Two of the four rotors on a 31 g indoor toy quadcopter turn anticlockwise, seen from above. This is their propeller. Heights are from the motor's upper face, radii from its axis.

- Lift: about 0.15 N at 34,000 rpm, for no more than 0.8 mN m.
- Shaft: 0.8 mm, plain, standing 5 mm out of a 6 mm motor. Nothing may rub on the motor's face.
- Around it: guard posts at radius 16.15 mm, and a screw boss at radius 14.2 to 17 mm that ends level with the motor's face.
- Above it: a guard hoop of radius 5.8 mm with its underside at 7.8 mm, and a guard centre at 8.6 mm.
- It hits walls and furniture daily, and must bend instead of splintering.
- It goes on by hand, without glue or tools.
- 400,000 a year.

Bending without splintering, at 400,000 a year, points to moulded polypropylene.

The posts limit the radius. At 30.2 mm across, the tips clear them by 1.0 mm. On so small a disc I use four broad blades, about 6 mm in chord at mid-span. Their pitch falls from 35° at 5 mm radius to 21° near the tip, since the tip moves faster through the air. The leading edge is the high one. Blades are 0.72 mm thick, enough to fill, and pass about 1.5 mm over the screw boss.

The hub is 6.7 mm across and hollow, with a 0.72 mm outer wall round a 2.2 mm boss, so little of it is thick enough to sink: only a plug over the shaft's end, 2.3 mm wide and 2.2 mm high. A dimple there lies on the axis, and upsets neither fit nor balance. The bore is at most 0.78 mm for the 0.8 mm shaft and holds by its press fit. Ordinary moulding scatter would use up those 0.02 mm, so the core pin must be matched to the measured shrinkage, to keep the bore between 0.75 and 0.78 mm. It is 4.6 mm deep, so the shaft's end bottoms while the hub is still 0.4 mm above the motor. A flare at its mouth finds the shaft. The domed top ends at 7.2 mm, 1.4 mm under the guard.

The model, in CadQuery:

```python
"""Propeller CCW. The origin is on the axis at the hub's lower end, 0.4 mm above the motor's upper face. MOTOR_Z (the motor's lower end) and HUB_Z are heights in the whole aircraft."""

import math
import cadquery as cq

MOTOR_L = 15
MOTOR_Z = 3.3
SHAFT_OUT = 5
HUB_Z, HUB_R, HUB_H, DOME_R, DOME_H, DOME_FLAT_R = 18.7, 3.35, 5.7, 2.5, 1.1, 0.9
HUB_WALL, HUB_BOSS_R = 0.72, 1.1
BLADES, HUB_BORE_D = 4, 0.78  # the bore pushes onto the 0.8 mm motor shaft
BLADE = [(2.3, 1.8, 4.4, -1.8, 1.3), (5, 3.05, 4.7, -1.85, 1.3), (7.4, 3.4, 4.5, -1.9, 1.3),
         (10, 3, 4.1, -2, 1.35), (12.6, 2.15, 3.45, -2.1, 1.4), (14.95, 1.15, 2.7, -2.2, 1.4)]
BLADE_T = 0.72  # thick enough to fill
BLADE_SECTION = [(0, 0.45), (0.04, 0.8), (0.1, 0.97), (0.25, 1), (0.75, 1), (0.9, 0.97), (0.96, 0.8), (1, 0.45)]  # along the chord; share of the thickness
CAMBER = 0.06


def turned(outline):
    """An outline of (r, z), revolved about z."""
    return cq.Workplane("XZ").polyline(outline).close().revolve(360, (0, 0, 0), (0, 1, 0))


def camber_line(row):
    """Trailing edge, middle and leading edge of a blade's section, as (across, up)."""
    _, lead_y, lead_z, trail_y, trail_z = row
    return (trail_y, trail_z), ((lead_y + trail_y) / 2, (lead_z + trail_z) / 2 + CAMBER * (lead_y - trail_y)), (lead_y, lead_z)


def hub_hollow():
    r = HUB_R - HUB_WALL
    return turned([(HUB_BOSS_R, 0), (r, 0), (r - 0.06, HUB_H - 0.8), (r - 0.9, HUB_H - 0.05), (HUB_BOSS_R + 0.06, HUB_H - 0.05)])


def hub_bore():
    r, depth = HUB_BORE_D / 2, MOTOR_Z + MOTOR_L + SHAFT_OUT - HUB_Z
    return turned([(0, 0), (r + 0.3, 0), (r, 0.4), (r, depth), (0, depth)])


def blade_section(row):
    camber = cq.Edge.makeThreePointArc(*[cq.Vector(y, z, 0) for y, z in camber_line(row)])
    upper, lower = [], []
    for u, share in BLADE_SECTION:
        p = camber.positionAt(u)
        rise = share * BLADE_T / 2 / camber.tangentAt(u).x
        upper.append((p.x, p.y + rise))
        lower.append((p.x, p.y - rise))
    return (
        cq.Workplane("YZ", origin=(row[0], 0, 0))
        .spline(lower)
        .lineTo(*upper[-1])
        .spline(upper[::-1])
        .close()
        .val()
    )


def make_propeller_ccw():
    blade = cq.Workplane(obj=cq.Solid.makeLoft([blade_section(row) for row in BLADE]))
    shoulder = 0.5 * math.sqrt(0.5)
    part = (
        cq.Workplane("XZ")
        .lineTo(HUB_R, 0)
        .lineTo(HUB_R - 0.05, HUB_H - 0.5)
        .threePointArc((HUB_R - 0.55 + shoulder, HUB_H - 0.5 + shoulder), (HUB_R - 0.55, HUB_H))
        .lineTo(DOME_R, HUB_H)
        .threePointArc((1.8, HUB_H + 0.7), (DOME_FLAT_R, HUB_H + DOME_H))
        .lineTo(0, HUB_H + DOME_H)
        .close()
        .revolve(360, (0, 0, 0), (0, 1, 0))
    )
    for i in range(BLADES):
        part = part.union(blade.rotate((0, 0, 0), (0, 0, 1), i * 360 / BLADES))
    return part.cut(hub_hollow()).cut(hub_bore())


result = make_propeller_ccw()
```
